Two posts on the deck of a mobile control cabinet hold a steel backplate with switchgear, about 20 kg in all, so 10 kg each. The plate is 400 mm wide and 3 mm thick. Its M6 screws sit 20 mm in from each side edge, 70 and 720 mm above the deck, and are driven from the front, when nobody can reach behind the plate. The deck is 20 mm steel plate that can be welded, and there are 900 mm free above it. The cabinet travels on a pallet truck over door sills, so allow for jolts of 3 g in any direction. We need 400 posts a year.

A jolt of 3 g on 10 kg is 294 N. It acts midway between the screws, 395 mm above the deck, and bends the post's foot by 116 N m. An equal angle of 40 × 40 × 4 in S235 has a section modulus of about 1,600 mm³, which gives 72 MPa, and about 100 in the angle's weakest direction, against a yield of 235. The angle also offers one flat leg to the plate, while the other stiffens it to the rear.

I saw it to 790 mm and weld it to the deck. The two holes are Ø8.7, for pressed-in M6 nuts, because a loose nut could not be held from behind. They lie in the middle of the 40 mm leg, which keeps the nuts clear of the other leg. Both are 70 mm from an end, so the same post turned upside down fits the plate's other side.

The part in CadQuery (millimetres):

```python
"""Upright."""

import cadquery as cq

CLINCH = {4: (5.4, 7.9, 2), 5: (6.4, 8.7, 2), 6: (8.7, 11, 4)}  # self-clinching nuts: hole, body and its height
DECK = 130
BACK_SCREWS = [(y, z) for y in (-180, 180) for z in (200, 850)]
UPRIGHT, UPRIGHT_T, UPRIGHT_H = 40, 4, 790


def make_angle(leg, t, length):
    return (
        cq.Workplane("XY")
        .polyline([(0, 0), (leg, 0), (leg, t), (t, t), (t, leg), (0, leg)])
        .close()
        .extrude(length)
    )


holes = (
    cq.Workplane("YZ")
    .pushPoints([(UPRIGHT / 2, z - DECK) for y, z in BACK_SCREWS[:2]])
    .circle(CLINCH[6][0] / 2)
    .extrude(UPRIGHT_T)
)
upright = make_angle(UPRIGHT, UPRIGHT_T, UPRIGHT_H).cut(holes)

result = upright
```
